Air that replaces reagent drawn from a bottle first passes through a tube of drying beads, and this part joins that tube to the bottle's vent. The tube is 14 mm across, with a 2 mm wide groove of 13.4 mm diameter that starts 2.5 mm from its end; the vent is a level M6 nipple with 10 mm of thread, whose shoulder stops 10 mm from the tube's axis, and the burette's wall stands 14 mm from that axis. The joint carries less than 15 g and must stay together when a user pulls the cap off the tube's other end to renew the beads; it meets solvent vapour, and we need 2,000 a year.

The tube must snap in and stay, and the nipple must screw in from the side. Polypropylene suits both: it withstands solvent vapour and is supple enough for a snap bead.

The socket is 6 mm deep. A bead runs right round it, at 13.4 mm diameter, and drops into the tube's groove; as it is unbroken, it holds well against a pull on the far cap. It strips off the mould's core without a slide.

The side boss ends 10 mm from the axis, where the nipple's shoulder stops, and reaches in to the middle, so all 10 mm of thread engage. Air passes through the open half of the 12 mm bore beside it. The space between boss and roof is filled, because the core couldn't draw out of a pocket there.

A slide cores the port and a tap cuts the M6 thread. The body is 16.8 mm across, 5.6 mm clear of the burette.

CAD program (FreeCAD, mm):

```python
"""Adsorber head."""

import math
import FreeCAD as App
import Part
from FreeCAD import Vector

FINE_DRAFT = 0.6  # ribs, bores and clear walls
PORT_D = 8.6
PORT_THREAD = 6
NIPPLE_L = 10
SIEVE_D = 14
SIEVE_SOCKET = 6
SIEVE_ROOT = 13.4
SIEVE_GROOVE = (2.5, 4.5)


def tan(degrees):
    return math.tan(math.radians(degrees))


def turn(outside, inside):
    """A body of revolution about z from its (diameter, z) corners, outside and inside, each listed upward."""
    corners = [Vector(d / 2, 0, z) for d, z in [*outside, *inside[::-1]]]
    profile = Part.Face(Part.makePolygon(corners + corners[:1]))
    return profile.revolve(Vector(0, 0, 0), Vector(0, 0, 1), 360)


def post(d, start, end, z):
    """A round boss or hole along x, d across, at the height z."""
    return Part.makeCylinder(d / 2, end - start, Vector(start, 0, z), Vector(1, 0, 0))


def slab(wide, long, root, tip, draft=0, at=(0, 0)):
    """A block or pocket that is wide x long at the height root and narrows toward tip."""
    wires = []
    for z in (root, tip):
        inset = abs(z - root) * tan(draft)
        x, y = wide / 2 - inset, long / 2 - inset
        corners = [Vector(at[0] + i * x, at[1] + j * y, z) for i, j in [(-1, -1), (1, -1), (1, 1), (-1, 1)]]
        wires.append(Part.makePolygon(corners + corners[:1]))
    return Part.makeLoft(wires, True, True)


BEAD_LOW, BEAD_TOP = (SIEVE_SOCKET - z for z in SIEVE_GROOVE[::-1])
ELBOW_Z = 11
ELBOW_H = 18
ELBOW_END = 10


def sieve_socket(bead=SIEVE_ROOT):
    """The corners of a socket for an adsorber tube."""
    return [(SIEVE_D + 0.4, 0), (SIEVE_D, BEAD_LOW), (bead, BEAD_LOW + 0.8), (bead, BEAD_TOP - 0.6), (SIEVE_D - 0.1, BEAD_TOP), (SIEVE_D - 0.1, SIEVE_SOCKET - 1), (SIEVE_ROOT - 0.1, SIEVE_SOCKET)]


def moulded_adsorber_head():
    """The boss for the vent's nipple reaches in to the middle."""
    head = turn(
        [(16.4, 0), (16.8, ELBOW_Z), (16.5, ELBOW_H - 1), (14.6, ELBOW_H)],
        [*sieve_socket(), (12.4, SIEVE_SOCKET), (12, ELBOW_H - 2), (0, ELBOW_H - 2), (0, ELBOW_H)],
    )
    head = head.fuse(slab(9.4, PORT_D + 0.8, ELBOW_H - 1.5, ELBOW_Z, draft=FINE_DRAFT, at=(ELBOW_END - NIPPLE_L + 4.7, 0)))
    head = head.fuse(post(PORT_D + 0.7, ELBOW_END - NIPPLE_L + 0.06, 7, ELBOW_Z))
    head = head.fuse(post(PORT_D + 1.2, 6, ELBOW_END, ELBOW_Z))
    return head.removeSplitter()


head = moulded_adsorber_head()
head = head.cut(post(PORT_THREAD, ELBOW_END - NIPPLE_L, ELBOW_END, ELBOW_Z))

result = head.removeSplitter()
Part.show(result)
```
